- Job: locates one battery pack on the floor of a mower carrier's steel tub, so that it can't slide.
- Pack: 221 x 197 mm, edges rounded 8 mm, 12 kg, lowered in from above. Something else holds it down.
- Floor: flat steel sheet, 3 mm thick. The part is fixed to it for good. At the two front packs the floor bends up by 30 degrees toward the wall, from 110 mm off the pack's centre, with an inner radius of 3 mm.
- Room, from the pack's centre: a motor 117 mm away and a wall 115 mm away lengthwise; the tub's side 106 mm away crosswise.
- Load: the machine stands on slopes of 30 degrees, so the pack pushes sideways with 12 × 9.81 × sin 30° = 59 N, in any direction.
- Rain and wash water get into the tub and must not stand under the pack.
- 1200 a year, four in each machine.

The pack needs a stop on four sides and a way out for water. One piece of 2 mm S235 does both, laser-cut, bent up on four sides, welded to the floor and powder-coated with the tub.

- **Fit:** the lips stand 1 mm clear of the pack on every side, so it drops in by hand. Outside, the cradle is 227 x 203 mm and stays inside the room given. At the front packs it is tight: the cradle's flat ends 109.5 mm from the centre, and its bend, 4 mm in outer radius, clears the rising floor by only 0.06 mm. Those two cradles must be welded 1 mm nearer the motor, which makes that gap 0.56 mm and still leaves 2.5 mm to the motor.
- **Lips:** they rise 28 mm above the cradle's floor, well past the pack's 8 mm rounding. With all 59 N at the top of a 163 mm lip, the bend sees 59 × 28 / (163 × 2² / 6) = 15 MPa.
- **Corners:** the floor is cut off by 16 mm at each corner and the lips end there. Water runs out through these gaps, and the four bends never meet, so no corner needs closing.

The model, in CadQuery:

```python
"""Pack cradle."""

import math
import cadquery as cq


def flange(plane, edge, width, t, length):
    """A bend, and a square wall of that flat length beyond it."""
    inner, outer = t, 2 * t
    s = math.sqrt(0.5)
    return (
        cq.Workplane(plane)
        .moveTo(edge, 0)
        .threePointArc((edge + outer * s, outer - outer * s), (edge + outer, outer))
        .lineTo(edge + outer, outer + length)
        .lineTo(edge + inner, outer + length)
        .lineTo(edge + inner, outer)
        .threePointArc((edge + inner * s, outer - inner * s), (edge, t))
        .close()
        .extrude(width / 2, both=True)
    )


PACK = (221, 197, 195)
CRADLE_T, CRADLE_LIP, CRADLE_PLAY = 2, 26, 1

x, y = (size / 2 + CRADLE_PLAY - CRADLE_T for size in PACK[:2])
cut = 16  # the corners are open, so that water runs off
corners = [(-x, -y + cut), (-x, y - cut), (-x + cut, y), (x - cut, y), (x, y - cut), (x, -y + cut), (x - cut, -y), (-x + cut, -y)]

side = flange("XZ", x, 2 * (y - cut), CRADLE_T, CRADLE_LIP)
end = flange("YZ", y, 2 * (x - cut), CRADLE_T, CRADLE_LIP)

cradle = (
    cq.Workplane("XY")
    .polyline(corners)
    .close()
    .extrude(CRADLE_T)
    .union(side)
    .union(side.mirror("YZ"))
    .union(end)
    .union(end.mirror("XZ"))
)

result = cradle
```
